Fingers turn this drum to move a tool by microns, and read the move on it. The datum is the spindle's shoulder, with plus pointing outward.

- Spindle: 6 mm shoulder, then a 4.47 mm pilot up to +4.2 mm. A 2 mm cross pin, 10 mm long, is centred at +1.2 mm and carries the torque.
- A knob with a 9 mm neck clamps the drum to the shoulder.
- Feed: 0.25 mm a turn over 40 turns, readable to 0.001 mm.
- Fixed sleeve inside: 49.5 mm across. With the spindle fully in, its top is at +2 mm.
- The drum's edge, at -8.3 mm, is read against the sleeve's scale.
- The inward stop is a fixed 17 mm nut head, whose top is then level with the shoulder.
- The instrument's base lies 33.5 mm from the axis.
- Up to 20 N of finger force at the rim, against the stop.
- 600 a year.

A quarter of a millimetre a turn, read to a micron, means 250 divisions. At the 51.6 mm edge they stand 0.65 mm apart, which the eye can separate. Tens have long ticks and fives middling ones.

The ticks are 60 degree V grooves 0.13 mm deep, which are 0.15 mm wide and leave 0.50 mm between them. A round 1 mm tool, 0.06 mm deep, would cut them 0.47 mm wide and leave only 0.18 mm.

Ticks alone would not tell one ten from the next, so the tens have figures from 0 to 240. These are 2 mm high, in the 3.5 mm of cone above the long ticks, with straight strokes 0.2 mm wide and 0.1 mm deep. They rise counterclockwise, seen from the knob, so the reading grows as the drum is turned clockwise.

The drum is turned from 6061-T6 aluminium, then fluted and engraved, and anodised gloss black. White paint then fills the ticks and figures, which would otherwise be black on black. Low weight suits a part that is spun by hand.

A 50 mm bore clears the sleeve by 0.25 mm all round. The wall is 0.8 mm at the edge and thickens along a cone toward the grip. The 2 mm web stays 0.5 mm above the sleeve when fully in.

The grip is 55 mm across with 200 fine flutes, so 20 N gives 0.55 N m. A slot 2.05 mm wide across the 10 mm hub takes the pin. The slot is 2.3 mm deep and the pin reaches 2.2 mm, so the hub sits on the shoulder and not on the pin. The hub's face is also the stop.

The part in CadQuery (millimetres):

```python
"""Drum. Graduated drum with a fluted rim: one division is one micron.

The spindle's shoulder, the brief's datum, is at z = 18 here, and +z points outward.
"""

from math import radians, tan
import cadquery as cq

EDGE = 0.3  # broken edges and lead-ins


def vee(u, v, angle, rise=1):
    """A V groove's section with its apex at (u, v), open toward +v."""
    half = rise * tan(radians(angle / 2))
    return [(u, v), (u + half, v + rise), (u - half, v + rise)]


def figure(strokes):
    """A sketch of one digit about its middle, in straight strokes."""
    flat = cq.Sketch()
    for u, v, w, h in (STROKES[name] for name in strokes):
        flat = flat.push([(u * STROKE_L, v * STROKE_L)]).rect(w * STROKE_L + STROKE_W, h * STROKE_L + STROKE_W).reset()
    return flat.clean()


def turn(shape, angle):
    """The shape, turned about z."""
    return shape.moved(cq.Location((0, 0, 0), (0, 0, 1), angle))


DIVISIONS = 250
DRUM_EDGE, DRUM_RIM, DRUM_FACE = 9.7, 16.5, 22.5
DRUM_D, CONE_BIG_D, CONE_SMALL_D = 55, 54, 51.6
SKIRT_BORE = 50
DRUM_WEB = 2
HUB_D = 10
HUB_END = 18
PILOT_D = 4.5
DRUM_PIN_D = 2
PIN_SLOT_DEPTH = 2.3
TICK_VEE, TICK_DEPTH = 60, 0.13  # V grooves, 0.15 wide
TICK_LENGTHS = [3.4, *[2] * 4, 2.7, *[2] * 4]  # of ten divisions: long at the tens, and half long at the fives
FIGURE_Z, FIGURE_STEP, FIGURE_DEPTH = 14.8, 3.2, 0.1  # the figures' middle, and the degrees from digit to digit
STROKE_L, STROKE_W = 0.9, 0.2  # two strokes make a figure 2 mm high
STROKES = {  # middle and size, in stroke lengths
    "a": (0, 1, 1, 0), "b": (0.5, 0.5, 0, 1), "c": (0.5, -0.5, 0, 1), "d": (0, -1, 1, 0),
    "e": (-0.5, -0.5, 0, 1), "f": (-0.5, 0.5, 0, 1), "g": (0, 0, 1, 0), "i": (0, 0, 0, 2),
}
FIGURES = ["abcdef", "i", "abdeg", "abcdg", "bcfg", "acdfg", "acdefg", "abc", "abcdefg", "abcdfg"]  # strokes of 0 to 9
FLUTES, FLUTE_D, FLUTE_DEPTH = 200, 1.5, 0.12  # fine flutes for a straight knurl
RIM_LOW, RIM_HIGH = 0.2, 0.6  # chamfers of the fluted rim
DRUM_PROFILE = [  # (diameter, z) corners
    (CONE_SMALL_D, DRUM_EDGE),
    (CONE_BIG_D, DRUM_RIM),
    (DRUM_D - 2 * RIM_LOW, DRUM_RIM),
    (DRUM_D, DRUM_RIM + RIM_LOW),
    (DRUM_D, DRUM_FACE - RIM_HIGH),
    (DRUM_D - 2 * RIM_HIGH, DRUM_FACE),
    (PILOT_D, DRUM_FACE),
    (PILOT_D, HUB_END),
    (HUB_D, HUB_END),
    (HUB_D, DRUM_FACE - DRUM_WEB),
    (SKIRT_BORE, DRUM_FACE - DRUM_WEB),
    (SKIRT_BORE, DRUM_EDGE),
]
PIN_SLOT_W = DRUM_PIN_D + 0.05
CONE_SLOPE = (CONE_BIG_D - CONE_SMALL_D) / 2 / (DRUM_RIM - DRUM_EDGE)
# Both lie on +x: a tick's section looks up the cone, and the figures' plane looks out of it, with their feet toward the ticks
TICK_START = cq.Plane(
    origin=(CONE_SMALL_D / 2 - CONE_SLOPE * EDGE, 0, DRUM_EDGE - EDGE), xDir=(0, -1, 0), normal=(CONE_SLOPE, 0, 1)
)
FIGURE_PLANE = cq.Plane(
    origin=(CONE_SMALL_D / 2 + CONE_SLOPE * (FIGURE_Z - DRUM_EDGE), 0, FIGURE_Z), xDir=(0, 1, 0), normal=(1, 0, -CONE_SLOPE)
)

drum = cq.Workplane("XZ").polyline([(d / 2, z) for d, z in DRUM_PROFILE]).close().revolve(360, (0, 0), (0, 1))

pin_slot = cq.Workplane("XY", origin=(0, 0, HUB_END)).box(
    2 * HUB_D, PIN_SLOT_W, PIN_SLOT_DEPTH, centered=(True, True, False)
)
drum = drum.cut(pin_slot)

flute = (
    cq.Workplane("XY", origin=(0, 0, DRUM_RIM))
    .center((DRUM_D + FLUTE_D) / 2 - FLUTE_DEPTH, 0)
    .circle(FLUTE_D / 2)
    .extrude(DRUM_FACE - DRUM_RIM)
    .val()
)
drum = drum.cut(cq.Workplane("XY").newObject([turn(flute, 360 * k / FLUTES) for k in range(FLUTES)]))

ticks = []
section = vee(0, -TICK_DEPTH, TICK_VEE, EDGE)
for k in range(DIVISIONS):
    length = TICK_LENGTHS[k % len(TICK_LENGTHS)]
    tick = cq.Workplane(TICK_START).polyline(section).close().extrude(length + EDGE).val()
    ticks.append(turn(tick, 360 * k / DIVISIONS))

digits = [
    cq.Workplane(FIGURE_PLANE).workplane(offset=-FIGURE_DEPTH).placeSketch(figure(strokes)).extrude(EDGE).val()
    for strokes in FIGURES
]
figures = []
for k in range(0, DIVISIONS, len(TICK_LENGTHS)):
    number = str(k)
    for place, digit in enumerate(number):
        aside = (place - (len(number) - 1) / 2) * FIGURE_STEP
        figures.append(turn(digits[int(digit)], 360 * k / DIVISIONS + aside))

result = drum.cut(cq.Workplane("XY").newObject(ticks + figures))
```
